- Two taper roller bearings of size 45 × 85 × 20.75 sit side by side at each end of one 45 mm pin in a robot's shoulder. This part holds their inner rings apart.
- Datum: the wide back of the first inner ring, 64 mm across.
- The second inner ring's small face is 9 mm away and 56 mm across. Its cage turns just outside that.
- The second bearing's outer ring starts 7.2 mm away and moves against the part.
- A felt washer with a 66 mm hole surrounds the first 4 mm.
- Clamping force: up to 30 kN along the pin.
- The gap varies a little from robot to robot, and sets the first bearing pair's preload.
- 300 a year.

Pressure from one inner ring has to reach the other without touching a cage or an outer ring. A plain tube as wide as the first ring's back would foul the second bearing's cage, so the ring is stepped.

- Its collar is 64 mm across and 4 mm long. It backs the first inner ring fully, and ends about 3 mm before the second outer ring.
- Its nose is 53 mm across and 5 mm long, and stays inside the 56 mm face.
- The bore is 45.2 mm. It slides over the pin, which keeps it central.

Inside its chamfer the nose's end is 52 mm across and has π/4 × (52² - 45.2²) = 520 mm², so 30 kN gives 58 MPa, and S235 is enough. It is turned from tube, 0.5 mm over its nominal length of 9 mm, and then faced to the length that gives the right preload.

CAD program (CadQuery, mm):

```python
"""Spacer ring."""

import cadquery as cq

LEAD_IN = 0.5
PIN_D = 45
TAPER = dict(bore=PIN_D, outer=85, width=20.75, cone=19, cup=16)  # 30209
CONE_Y = 85  # from the pin's middle to the second inner ring's back; BOSS_HALF goes to the first one's
SPACER_STEP = (53, 4)  # the spacer ring's nose meets the inner ring inside its cage, and its collar ends 3 short of the outer ring's back
BOSS_HALF = 57

SPACER_RING = (PIN_D + 0.2, 64, CONE_Y - TAPER["cone"] - BOSS_HALF)  # bore, collar and nominal length; faced to suit, for the preload of the first bearing pair; the pin keeps it on centre


def spacer_section():
    (r, big, length), nose, step = (SPACER_RING[0] / 2, SPACER_RING[1] / 2, SPACER_RING[2]), SPACER_STEP[0] / 2, SPACER_STEP[1]
    return [(r, 0), (big - LEAD_IN, 0), (big, LEAD_IN), (big, step), (nose, step), (nose, length - LEAD_IN), (nose - LEAD_IN, length), (r, length)]


result = cq.Workplane("XZ").polyline(spacer_section()).close().revolve(360, (0, 0), (0, 1))
```
